Where a drone's arm opens into its electronics bay, the leads have to be held and spray coming down the tube kept out. The tube's mouth is 30 mm outside and 28 inside. Seen from the bay, with y to the left and z up from the tube's axis, two 4.2 mm wires pass at (-4.4, -3) and (-7, -7.4), a 2 mm lead at (-3, 9.5), and a 6 mm hose or blanking plug at (7, 4.5). The wires already carry plugs 15.5 x 8.2 mm when this part is fitted, and a dealer must be able to take it out again. Four arms on each of 300 drones make 1,200 a year.

The plugs are far larger than the wires' holes, so the wires can't be threaded through; they have to be laid in from the side. Three slits, each 1 mm wide, open the holes to the edge. One of them serves both power wires, since it runs from one through the other.

The body is 29 mm across and 4 long, for a 28 mm bore. Pressing it in takes π x 1 = 3.1 mm off its circumference, about the 3 mm of the three slits, so they close. The holes are 0.3 smaller than what passes through them, and grip.

A 30 mm flange, 1.5 thick, stops it at the tube's end and gives a hold for pulling it out. The other end has a 1 mm chamfer to start it.

EPDM stands the wet, and a simple two-part press mould with pins and blades forms holes and slits together.

The part in build123d (millimetres):

```python
"""Cable grommet. The wires are laid in through its slits, which close as it is squeezed into the tube's mouth; it then grips and seals them.
Seen from the bay, x runs to the left and y up from the tube's axis; z runs from the tube's end into the tube."""

from build123d import *

TUBE_D = 30
TUBE_WALL = 1
HOSE_HOLE_AT = (47.5, 7)
ARM_WIRE = 4.2
SIGNAL_WIRE = 2
HOSE = 6
ENTRIES = {"plus": (-4.4, -3), "minus": (-7, -7.4), "signal": (-3, 9.5), "hose": (HOSE_HOLE_AT[1], 4.5)}  # (x, y) of each way through the grommet
GAUGES = {"plus": ARM_WIRE, "minus": ARM_WIRE, "signal": SIGNAL_WIRE, "hose": HOSE}
BUSH_T, BUSH_FLANGE, BUSH_SQUEEZE, BUSH_GRIP, BUSH_SLIT = 4, 1.5, 1, 0.3, 1
UP = (Align.CENTER, Align.CENTER, Align.MIN)
DOWN = (Align.CENTER, Align.CENTER, Align.MAX)
FROM_LEFT = (Align.MIN, Align.CENTER)

with BuildPart() as grommet:
    Cylinder(TUBE_D / 2, BUSH_FLANGE, align=DOWN)
    Cylinder(TUBE_D / 2 - TUBE_WALL + BUSH_SQUEEZE / 2, BUSH_T, align=UP)
    chamfer(grommet.edges().group_by(Axis.Z)[-1], BUSH_SQUEEZE)
    with BuildSketch():
        for lane, at in ENTRIES.items():
            with Locations(at):
                Circle((GAUGES[lane] - BUSH_GRIP) / 2)
        for lane, toward in (("plus", "minus"), ("signal", None), ("hose", None)):
            way = Vector(ENTRIES[toward]) - Vector(ENTRIES[lane]) if toward else Vector(ENTRIES[lane])
            with Locations(ENTRIES[lane]):
                Rectangle(TUBE_D, BUSH_SLIT, rotation=way.get_signed_angle(Vector(1, 0)), align=FROM_LEFT)
    extrude(amount=BUSH_T, both=True, mode=Mode.SUBTRACT)

result = grommet.part
```
